- Function: the idle end of an upright belt that grips a case's side and drives it along.
- The axis is vertical, between two plates 80 mm apart. Datum: the lower plate's upper face.
- The belt is 70 mm wide and 3 mm thick, with its edges at 5 and 75 mm. Its inside runs at a radius of 47 mm. The case must touch nothing but belt.
- Two 6203 bearings (17 × 40 × 12 mm) sit on a fixed axle at 20–32 and 58–70 mm, with a 26 mm spacer between their inner rings.
- Belt load on the axle: about 1,100 N, at 70 rpm.
- The belt must stay on height without outside guides.
- Paper dust, two shifts.
- 40 pieces a year.

At 40 a year a casting pattern isn't worth it, so the idler is turned from 6061-T6 bar. It is 76 mm high, which leaves 2 mm to each plate.

A belt on a vertical axis tends to drop. The rim is therefore crowned, from 46.5 mm radius at the edges to 47 mm over the middle, which draws the belt to the centre. A 2.5 mm flange at the bottom catches it if it still sinks. The flange's radius is 49.5 mm and the belt's outside runs at 50 mm, so the case doesn't touch it.

The bearing seats are bored from both ends to 39.98 mm, a light press. A 26 mm long shoulder with a 34 mm bore is left between them. It equals the spacer, so the rings are held without side load.

The belt runs nearer the lower bearing, which takes 1,100 N × 24 / 38 = 700 N. At 70 rpm that is a light load for size 6203.

The model, in OpenSCAD:

```openscad
// Side idler. z = 0 is its lower face, 2 mm above the lower plate's upper face.

$fn = 192;

AXLE_SHOULDER = 10;
AXLE_SEAT = 50;
RACE_D = 40;
RACE_W = 12;
PRESS = 0.02;
SIDE_R = 47;
SIDE_H = 88;
SIDE_T = 4;
CROWN = 0.5;
SIDE_FLANGE = 2.5;

height = SIDE_H - 2 * SIDE_T - 4;

module bore(d, length, z) {
    translate([0, 0, z]) cylinder(d = d, h = length);
}

// Seats for two bearings, downward from top.
module race_seats(top, d = RACE_D, width = RACE_W, span = AXLE_SEAT) {
    for (z = [top - width, top - span - 30])
        bore(d - PRESS, width + 30, z);
    bore(d - 6, span, top - span);
}

// Crowned, so that the belt runs to the middle, and flanged below, so that it can't drop.
module side_pulley() {
    edge = SIDE_R - CROWN;
    rim = SIDE_R + SIDE_FLANGE;
    rotate_extrude()
        polygon([
            [0, 0],
            [rim - 0.5, 0],
            [rim, 0.5],
            [rim, SIDE_FLANGE],
            [edge, SIDE_FLANGE],
            [SIDE_R, 26],
            [SIDE_R, height - 26],
            [edge, height - 1],
            [edge - 1, height],
            [0, height]
        ]);
}

module side_idler() {
    difference() {
        side_pulley();
        race_seats(height + 2 - AXLE_SHOULDER);
    }
}

side_idler();
```
